- Arches over a battery pack in a robot's base, steadies its sides, and holds down the front end of a retaining plate that lies above the pack.
- Heights are from the surface the part stands on, widths from the pack's middle.
- Pack: 125 wide, from 10.5 to 105.5 high. It slides out rearward under the part, which stays in place.
- A foam pad, 50 × 30 and 10 thick, sits at each side of the pack and should be squeezed to 9.
- Retaining plate: 54 wide, top face at 114.5. It reaches 16 mm in from behind and pushes up with 55 N when the van jolts.
- M4 threads in the floor at 84 each side, 18 apart front to rear.
- Indoors; 3,000 a year.

A top-hat strip does all of this in one piece: two feet, two legs and a bridge, from 1.5 mm steel, laser cut with four bends and powder coated.

The legs stand 143 mm apart inside, which is the pack plus 9 mm for the squeezed pad at each side. The bridge's underside is at 114.5 mm, level with the retaining plate's top face. That leaves no gap to slide the plate in flat: its front end is hooked under the bridge tilted down, into the 9 mm above the pack, then the plate is levered level and is held there.

The strip is 32 mm wide. That covers the 16 mm engagement twice and leaves room for two screws in each foot, 18 mm apart, through 4.5 mm holes. With 55 N spread over the middle 54 mm of the span, the bridge sees 55/4 × (143 − 27) = 1,600 N mm. On a section modulus of 12 mm³ that is about 130 MPa without the legs' help. The softest steel of this grade yields at 140 MPa, so the margin is thin and a jolt test must confirm it.

CAD program (build123d, mm):

```python
"""Battery strap."""

from build123d import *

WALL = 3
SKIRT_Z = 30
BOTTOM_T = 5
BRACKET_T = 2
TRAY_T = 1.5
PLATE_Z = SKIRT_Z + WALL
PLATE_TOP = PLATE_Z + BOTTOM_T
BATTERY = (125, 160, 95)
TRAY_H = 12
PAD_GAP = 7
SIDE_GAP = 9
BATTERY_Z = PLATE_TOP + TRAY_H
BATTERY_TOP = BATTERY_Z + BATTERY[2]
STRAP_W = 32
STRAP_HOLES = (168, 18)
GATE_TOP = BATTERY_TOP + PAD_GAP + BRACKET_T
STRAP_H = GATE_TOP - PLATE_TOP
SIDES = (-1, 1)
CUT = Mode.SUBTRACT
ON_END = (Align.CENTER, Align.CENTER, Align.MIN)


def grid(dx, dy, x=0, y=0):
    return [(x + i * dx / 2, y + j * dy / 2) for i in SIDES for j in SIDES]


def rod(d, z0, z1, mode=Mode.ADD):
    with Locations((0, 0, z0)):
        Cylinder(d / 2, z1 - z0, align=ON_END, mode=mode)


def holes(places, d, z0=-10, z1=10):
    with Locations(*places):
        rod(d, z0, z1, CUT)


def outline(*corners):
    """A polygon; a third number rounds that corner."""
    with BuildSketch() as sketch:
        Polygon(*[c[:2] for c in corners], align=None)
        for x, y, radius in (c for c in corners if len(c) == 3):
            fillet(sketch.vertices().sort_by_distance((x, y, 0))[0], radius)
    return sketch.sketch


def symmetric(*half):
    """The corners of the right half, followed by their mirror images."""
    return [*half, *[(-c[0], *c[1:]) for c in reversed(half)]]


def bend_radius(t):
    return t if t <= 3 else 1.25 * t


def hat(half, high, end, t):
    """Section of a top-hat bracket whose feet lie on y = 0; half is over the legs."""
    r = bend_radius(t)
    return outline(*symmetric((half - t, high - t, r), (half - t, 0, r + t), (end, 0), (end, t), (half, t, r), (half, high, r + t)))


with BuildPart() as strap:
    extrude(Plane.XZ * hat(BATTERY[0] / 2 + SIDE_GAP + TRAY_T, STRAP_H, STRAP_HOLES[0] / 2 + 7, TRAY_T), STRAP_W / 2, both=True)
    holes(grid(*STRAP_HOLES), 4.5)

result = strap.part
```
